A straight tube carries helium from a hose coupling to a cryocooler's crankcase. It stands free above the motor housing, whose top is 14 mm below the tube's axis.

Take the floor of the socket in the crankcase's foot piece as zero. That socket is 12.8 mm in bore and 8 mm deep. A nipple for the coupling has an identical socket facing it, with its floor at 155 mm. Beyond both sockets the line has a 10 mm bore, and the tube should not narrow it.

Somebody may lean on the hose: allow 200 N sideways at the coupling's end, 194 mm from zero. The tube must not stay bent. Gas pressure is 21 bar in service and 26 bar at worst, with a factor of 1.5 on yield. The joints must hold helium. We make 400 coolers a year.

The side push decides this tube, not the gas. At the mouth of the foot's socket the lever is 194 − 8 = 186 mm, so the moment is 37.2 N m. A 12.7 mm tube with a 1.2 mm wall has a section modulus of 114 mm³, which gives 326 MPa. Pressure adds little: 2.6 × 5.15 / 1.2 = 11 MPa.

Annealed 304L yields at about 170 MPa and would stay bent. The tube is therefore 17-4PH, which reaches about 1,000 MPa once aged. Ageing comes after brazing, since the brazing heat would undo it.

The wall leaves a 10.3 mm bore, just wider than the rest of the line. A much thicker wall would narrow the flow. The outside leaves 0.05 mm a side in the sockets for the braze to fill, and clears the motor housing by 7.6 mm. With both ends hidden in sockets, a piece sawn to 155 mm is enough.

The model, in OpenSCAD:

```openscad
// Supply tube.

$fn = 96;

PORT_X = 58;
TUBE_D = 12.7;
TUBE_WALL = 1.2;
SOCKET = 8;
FOOT_H = 12;
TUBE_X = PORT_X + FOOT_H - SOCKET;
NIPPLE_X = 209;
eps = 0.01;

module disc(d, z0, z1) {
    translate([0, 0, z0])
        cylinder(d = d, h = z1 - z0);
}

module bore(d, z0, z1) {
    disc(d, z0 - eps, z1 + eps);
}

inside = TUBE_D - 2 * TUBE_WALL;
outside = TUBE_D;
length = NIPPLE_X + SOCKET - TUBE_X;

difference() {
    disc(outside, 0, length);
    bore(inside, 0, length);
}
```
